A servo motor sticks out of the side of a robot's shoulder, and spatter and grinding dust must not reach it. Design its cover.

Take the motor's axis on the shoulder's machined face as the origin, with x to the rear, z up, and depth outward. The opening's rim is a circle of 96 radius round the origin and one of 42 radius round (36, −84), joined by tangents. M5 threads are at (80, 34), (−34, 80), (−80, −34) and (49, −115).

The motor stands 48 mm out of the face. It is 130 mm square, with corners cut back to a radius of 78, and its flats face the first three threads. The screws must be reachable from the front with the robot assembled.

It carries no load beyond knocks. We build 400 robots a year, with one cover each.

With 400 a year and a drop-shaped outline, I sand cast the cover in A356 over one core. Only the rim is faced and drilled. Walls are about 4 mm, which the metal fills in a sand mould and which stands knocks.

The round part tapers from 96 mm radius at the rim to 77 at the end, 75 mm out, so the pattern draws easily. Inside, that leaves 23 mm behind the motor, but only a little over 1 mm at its rear corners. The core's position has to be checked on the first castings.

Each screw sits in a drafted notch that runs out through the side. The head bears on 8 mm of solid metal near the rim, so an M5 × 16 is long enough and a straight key reaches it from the front. Three notches lie over the motor's flats, where there is room for them. A hollow bevel joins the round to the lobe. Paint finishes the outside.

The part in CadQuery (millimetres):

```python
"""Shoulder cap. The origin lies on the motor's axis (J2), 135 behind the shoulder's machined face; x runs to the rear, z up and -y outward, so the cap reaches from y = -135 to -210."""

import math
import cadquery as cq

CLEARANCE = 5.5  # M5
GRIP = 8  # from the head to the start of the thread


def polar(r, degrees):
    return r * math.cos(math.radians(degrees)), r * math.sin(math.radians(degrees))


DRAFT = 1
BARREL_R, BARREL_Y = 96, -135  # the shoulder's round housing: radius and y at its near end, where the cap sits
LOBE_AT, LOBE_R = (36, -84), (42, 36)  # of the shoulder cap, from the J2 axis; at its root and its face
CAP_Y, CAP_R, CAP_WALL = -210, 77, 4
CHEEK_AT, CHEEK_R, CHEEK_SLOPE = (-60, -172), 114, 45  # a hollow bevel between the cap's round and its lobe: centre, radius on the face, degrees
CAP_SCREW_AT = [polar(87, a) for a in (23, 113, 203)] + [(LOBE_AT[0] + 13, LOBE_AT[1] - 31)]


def side(y):
    """The plane of a side view at y: x and z as in the product."""
    return cq.Workplane("XZ", origin=(0, y, 0))


def outline(y, circles, inset=0):
    """The outline at y that runs anticlockwise round (x, z, radius) circles."""
    circles = [(x, z, r - inset) for x, z, r in circles]
    normals = [
        math.atan2(b[1] - a[1], b[0] - a[0]) - math.acos((a[2] - b[2]) / math.dist(a[:2], b[:2]))
        for a, b in zip(circles, circles[1:] + circles[:1])
    ]
    path = side(y)
    for k, (x, z, r) in enumerate(circles):
        sweep = (normals[k] - normals[k - 1]) % math.tau
        start, middle, end = [
            (x + r * math.cos(t), z + r * math.sin(t))
            for t in (normals[k - 1] + f * sweep for f in (0, 0.5, 1))
        ]
        path = path.lineTo(*start) if k else path.moveTo(*start)
        path = path.threePointArc(middle, end)
    return path.close()


def ruled(*sections):
    return cq.Workplane(obj=cq.Solid.makeLoft([section.val() for section in sections], True))


def lean(height):
    return height * math.tan(math.radians(DRAFT))


def drop(y, r, lobe_r, inset=0):
    """The shoulder cap's outline, about the J2 axis."""
    return outline(y, [(0, 0, r), (*LOBE_AT, lobe_r)], inset)


def scallop(x, z, r, y0, y1):
    """A drafted notch from a screw of the cap out through its side."""
    centre = LOBE_AT if z < LOBE_AT[1] else (0, 0)
    out = cq.Vector(x, z, 0) + cq.Vector(x - centre[0], z - centre[1], 0).normalized() * 25
    return ruled(*[outline(y, [(x, z, r), (out.x, out.y, r + 4)], -lean(y0 - y)) for y in (y0, y1)])


def cheek(grown):
    slope, depth = math.radians(CHEEK_SLOPE), (BARREL_Y - CAP_Y) / 2
    r = lambda y: CHEEK_R + grown / math.cos(slope) - y * math.tan(slope)
    return (
        cq.Workplane("XY", origin=(CHEEK_AT[0], CAP_Y, CHEEK_AT[1]))
        .polyline([(0, -1), (r(-1), -1), (r(depth), depth), (0, depth)])
        .close()
        .revolve(360, (0, 0, 0), (0, 1, 0))
    )


def cap_skin():
    """About the J2 axis, like the rest of the shoulder cap."""
    skin = ruled(drop(BARREL_Y, BARREL_R, LOBE_R[0]), drop(CAP_Y, CAP_R, LOBE_R[1]))
    skin = skin.faces("<Y").edges().fillet(6)
    for x, z in CAP_SCREW_AT:
        skin = skin.cut(scallop(x, z, 5.5, BARREL_Y - GRIP, CAP_Y - 1))
    return skin.cut(cheek(0))


def cap_room():
    room = ruled(
        drop(BARREL_Y + 0.5, BARREL_R, LOBE_R[0], CAP_WALL + 0.3),
        drop(CAP_Y + CAP_WALL, CAP_R + 1, LOBE_R[1], CAP_WALL + 0.3),
    )
    room = room.faces("<Y").edges().fillet(3)
    for x, z in CAP_SCREW_AT:
        room = room.cut(scallop(x, z, 5.5 + CAP_WALL, BARREL_Y + 2, CAP_Y - 1))
    return room.cut(cheek(CAP_WALL))


clearances = side(BARREL_Y + 0.5).pushPoints(CAP_SCREW_AT).circle(CLEARANCE / 2).extrude(GRIP + 1)

result = cap_skin().cut(cap_room()).cut(clearances)
```
